- Datum: the rear end of a servo motor's stator stack, z rearward. The part holds the links between twelve coils apart and brings five wires past a brake to a socket.
- Links: three between opposite pairs of coils and three to a star splice (3.8 x 7 x 2.2 mm), all sleeved to 1.8 mm.
- Socket: 22 x 6 mm, centred 49 mm from the axis, its seat at z = 45. Three phase wires and two sensor wires reach it.
- The coils' insulating caps end at z = 7.5, within a radius of 50.6 mm. Gaps of about 1.8 mm, widening outward, separate them at a radius of 49.7 mm.
- Housing bore: 111.8 mm up to z = 4, wider up to z = 22, then at least 108 mm.
- Brake: screw heads from z = 12.9; from z = 15.1 it has a flat 45 mm from the axis, under the socket.
- A 64 mm mandrel must pass during vacuum potting.
- Windings run at about 130 °C, up to 700 V.
- 6,000 a year.

Live links lie 3 mm from a steel brake, at 130 °C. PPS with glass fibre insulates at that heat and moulds thin walls.

The ring rests on the caps at z = 7.5. Each of the three coil links has its own groove, 2.1 mm wide and 2.2 mm deep. A fourth groove, 4.2 mm wide, takes two star links side by side, and the splice. The grooves open toward the coils. A shut back, 1.8 mm thick, faces the brake and ends at z = 11.5, which is 1.4 mm short of the screw heads.

Near the socket the outer groove walls stop, so that the five wires can run to the foot of an arm. The arm is a channel with 1.1 mm walls, thinning to 0.8 mm at the top of its gusset, open on the side away from the brake, and passes the brake's flat with 0.7 mm to spare. Its gusset ends at z = 15, just before the flat begins.

Three fins, 1.6 mm thick, drop into gaps between the caps and clock the ring. A skirt of 55.3 mm radius reaches down to the stack. The bore, about 70 mm, clears the mandrel.

The part in CadQuery (millimetres):

```python
"""Connection ring."""

from math import cos, radians, sin, tan
import cadquery as cq

DRAFT_OUT = 1
SLEEVE_DRAFT = 0.5
CHEEK_H = 7.5
LINK_GROOVE_W = 2.1
STAR_GROOVE_W = 4.2
GROOVE_DEPTH = 2.2
GROOVE_WALL = 1
LINK_R = [37 + k * (LINK_GROOVE_W + GROOVE_WALL) for k in range(3)]
STAR_R = LINK_R[-1] + (LINK_GROOVE_W + STAR_GROOVE_W) / 2 + GROOVE_WALL
SKIRT_R, SKIRT_T, RING_BACK_T, LEAD_SECTOR = 55.3, 1.4, 1.8, 52
FIN, FIN_H = (5, 1.6), 5.5  # three fins between the insulators' cheeks centre and clock the ring
ARM_R, ARM_L, ARM_WALL, ARM_GUSSET = 49, 45, 1.1, 3.5
STATOR_PLUG = dict(w=22, t=6)
FAR = 300  # reaches past everything


def polar(r, angle):
    return r * cos(radians(angle)), r * sin(radians(angle))


def slope(length, draft):
    return length * tan(radians(draft))


def arm_room(inset):
    """The connection ring's arm with its gusset, from the ring's back to the socket; with an inset, the channel in it."""
    root, back = CHEEK_H + GROOVE_DEPTH, CHEEK_H + GROOVE_DEPTH + RING_BACK_T
    sections = []
    for z, gusset in ((root, ARM_GUSSET + RING_BACK_T), (back + ARM_GUSSET, 0), (ARM_L, 0)):
        lean = slope(ARM_L - z, SLEEVE_DRAFT)
        near = ARM_R - STATOR_PLUG["t"] / 2 - lean - gusset + inset * (1.4 if gusset else 1)
        far = ARM_R + STATOR_PLUG["t"] / 2 + lean
        side = STATOR_PLUG["w"] / 2 + lean - inset
        sections.append(
            cq.Wire.makePolygon([(near, -side, z), (far, -side, z), (far, side, z), (near, side, z)], close=True)
        )
    return cq.Workplane(obj=cq.Solid.makeLoft(sections, True))


def make_connection_ring():
    """z = 0 is the stack's rear end; the arm stands on +x, and its channel is open away from the brake."""
    root, back = CHEEK_H + GROOVE_DEPTH, CHEEK_H + GROOVE_DEPTH + RING_BACK_T
    bore, lean = LINK_R[0] - LINK_GROOVE_W / 2 - GROOVE_WALL, slope(back, DRAFT_OUT)
    walls = [r + (w + GROOVE_WALL) / 2 for r, w in zip([*LINK_R, STAR_R], [LINK_GROOVE_W] * 3 + [STAR_GROOVE_W])]

    ribs = cq.Sketch()
    for r in walls[:0:-1]:
        ribs = ribs.circle(r + GROOVE_WALL / 2).circle(r - GROOVE_WALL / 2, mode="s")
    ribs = (
        ribs.polygon([(0, 0), polar(FAR, -LEAD_SECTOR), polar(FAR, LEAD_SECTOR), (0, 0)], mode="s")
        .circle(walls[0] + GROOVE_WALL / 2)
        .circle(walls[0] - GROOVE_WALL / 2, mode="s")
    )

    fins = (
        cq.Workplane(cq.Plane((0, 0, root), (1, 0, 0), (0, 0, -1)))
        .polarArray(SKIRT_R - SKIRT_T / 2 - FIN[0] / 2, 60, 360, 3)
        .rect(*FIN)
        .extrude(FIN_H, taper=SLEEVE_DRAFT)
    )

    rounded = (SKIRT_R - lean, SKIRT_R - SKIRT_T - lean)
    ring = (
        cq.Workplane("XZ")
        .polyline([(SKIRT_R, 0), (SKIRT_R - lean, back), (bore - 0.1, back), (bore, CHEEK_H), (bore + GROOVE_WALL, CHEEK_H),
                   (bore + GROOVE_WALL, root), (SKIRT_R - SKIRT_T - lean, root), (SKIRT_R - SKIRT_T, 0)])
        .close()
        .revolve(360, (0, 0, 0), (0, 1, 0))
        .edges("%CIRCLE")
        .filter(lambda e: any(abs(e.radius() - r) < 0.01 for r in rounded))
        .fillet(0.4)
    )
    return (
        ring.union(cq.Workplane("XY", origin=(0, 0, CHEEK_H)).placeSketch(ribs).extrude(GROOVE_DEPTH))
        .union(fins)
        .union(arm_room(0))
        .cut(arm_room(ARM_WALL))
    )


result = make_connection_ring()
```
